- Masks the lamps behind a toy robot's smoked visor, so that only the eyes' dots show, and keeps infrared lamps from blinding their own receiver.
- Datum: centre of the eye field, on the face ring's ledge, rearward positive (mm).
- Visor: its rear face at −1.2, stuck on; bean-shaped, 103 wide.
- Face ring: the ledge carries the edge at 0. Behind it are an opening of 61.6 × 27.6 and two sleeves, 4.9 bore, at (±35, −2.6), that end at the board.
- Lamp board: front face at 5.5; its two screws come through those sleeves.
- Dots: 3 mm, at x = ±9, 13.4, 17.8, 22.2, 26.6, with 1, 5, 3, 2, 5 to a column, pitch 4 upward from −8.
- Infrared: lamps at (±2.5, 7.4), receiver at (0, −6.6). A moulded lens passes between them at heights 0.3 to 3.3.
- 100,000 a year.

Light must be stopped in two directions: forward, except at the dots, and sideways, between lamps and receiver. One black ABS moulding does both. Its pigment must be carbon black, as many black dyes let infrared through.

A 1.2 mm plate in the visor's outline fills the space between ledge and visor. It backs the whole visor, so the face looks evenly black. It has 34 holes of 3 mm, for the 32 dots and two infrared lamps, and a 5 mm window for the receiver. One end of the plate is cut flat, to leave room for the stub of the mould's gate.

Behind the plate, a 61 × 27 mm wall runs round both eyes and reaches the board. Inside it, the infrared lamps and the receiver each have a closed well with 1 mm walls. The wells stand 3.6 mm apart, which lets the lens pass.

Two 4.6 mm bosses take the board's screws. They end 0.1 mm short of the board, so the screws draw the plate onto the ledge. The pilot holes stop 0.6 mm inside the plate's front face, so no light leaks there.

The part in CadQuery (millimetres):

```python
"""Baffle. Masks the visor but for the dots. The infrared lamps and the receiver have a closed well each, from the board to the visor.
The brief's datum lies at (0, -33.1, 29.6) here; y runs to the rear, z up."""

import math
import cadquery as cq

WALL, RIB, DRAFT = 1.5, 1.2, 0.6
PILOT = 1.8
BOSS_D = 4.6
FACE_Y = -36
VISOR = [(0, 54.5), (10, 53.8), (20, 51.8), (30, 47.8), (40, 40.7), (46, 34), (50, 27), (51.8, 19), (50.5, 12.5), (45.5, 7.6),
         (37.5, 5.7), (30, 7.4), (20, 10.2), (10, 12), (0, 12.7)]
VISOR_Y, PANE_END = FACE_Y + 0.2, max(VISOR)[0] - 0.3
PLATE_Y = VISOR_Y + WALL
LEDGE_Y = PLATE_Y + RIB  # the baffle's black plate backs the whole smoked visor, and lies on the rim's ledge
EYE_BOARD_Y = LEDGE_Y + 5.5
DOT_D, DOT_X, DOT_Z, DOT_PITCH_X, DOT_PITCH_Z, DOT_COLUMNS = 3, 9, 21.6, 4.4, 4, (1, 5, 3, 2, 5)
DOTS = [(s * (DOT_X + i * DOT_PITCH_X), DOT_Z + j * DOT_PITCH_Z) for s in (-1, 1) for i, high in enumerate(DOT_COLUMNS) for j in range(high)]
EYE_Z = DOT_Z + 2 * DOT_PITCH_Z
BOX_W = 61
BOX_H = 27
BOX_CORNER = 3
EYE_SCREWS = [(s * 35, 27) for s in (-1, 1)]
IR_RECEIVER, IR_LAMPS = (0, 23), [(-2.5, 37), (2.5, 37)]
IR_WINDOW, IR_WELL_W, IR_APART = 5, 13, (29.6, 33.2)  # the receiver's well ends and the lamps' begins at these heights


def slope(degrees):
    return math.tan(math.radians(degrees))


def pin(x, y, z, length, d, draft=DRAFT):
    """A round feature toward the front, d across at its start, that widens by its draft."""
    return cq.Solid.makeCone(d / 2, d / 2 + length * slope(draft), length, cq.Vector(x, y, z), cq.Vector(0, -1, 0))


def facing_front(y, z=0):
    """x across, y up, and z toward the front."""
    return cq.Workplane("XZ", origin=(0, y, z))


def facing_rear(y, z=0):
    """x across, y down, and z toward the rear."""
    return cq.Workplane(cq.Plane(origin=(0, y, z), xDir=(1, 0, 0), normal=(0, 1, 0)))


def bean():
    """The visor's outline."""
    return VISOR + [(-x, z) for x, z in VISOR[-2:0:-1]]


def pane(y):
    """The visor's plate, with a flat at one end that leaves room for the stub of a gate"""
    plate = facing_front(y).spline(bean()[::-1], periodic=True, makeWire=True).extrude(RIB)
    end = cq.Workplane("YZ", origin=(PANE_END, y, EYE_Z)).rect(10, 80).extrude(5)
    return plate.cut(end)


def eye_box(grow):
    return cq.Sketch().rect(BOX_W + 2 * grow, BOX_H + 2 * grow).vertices().fillet(BOX_CORNER + grow)


def well(near, far):
    """A closed well between two heights, its walls thicker toward the plate."""
    z, length = (near + far) / 2, abs(far - near)
    grow = 2 * high * slope(DRAFT)
    outside = facing_rear(LEDGE_Y, z).rect(IR_WELL_W - 0.1 + grow, length + grow).extrude(high, taper=DRAFT)
    inside = facing_front(EYE_BOARD_Y, z).rect(IR_WELL_W - 2.1, length - 2).extrude(high, taper=DRAFT)
    return outside.cut(inside)


high, (low, top) = EYE_BOARD_Y - LEDGE_Y, IR_APART
baffle = (
    pane(LEDGE_Y)
    .union(facing_rear(LEDGE_Y, EYE_Z).placeSketch(eye_box(0)).extrude(high, taper=DRAFT))
    .cut(facing_front(EYE_BOARD_Y, EYE_Z).placeSketch(eye_box(0.1 - RIB)).extrude(high, taper=DRAFT))
    .union(well(low, EYE_Z - BOX_H / 2 + 0.1))
    .union(well(top, EYE_Z + BOX_H / 2 - 0.1))
)
for x, z in EYE_SCREWS:
    baffle = baffle.union(cq.Workplane(obj=pin(x, EYE_BOARD_Y - 0.1, z, high, BOSS_D)))
    baffle = baffle.cut(cq.Workplane(obj=pin(x, EYE_BOARD_Y + 1, z, high + 1.6, PILOT, -DRAFT)))
baffle = baffle.cut(facing_front(LEDGE_Y).pushPoints(DOTS + IR_LAMPS).circle(DOT_D / 2).extrude(RIB))
baffle = baffle.cut(facing_front(LEDGE_Y).pushPoints([IR_RECEIVER]).circle(IR_WINDOW / 2).extrude(RIB))

result = baffle
```
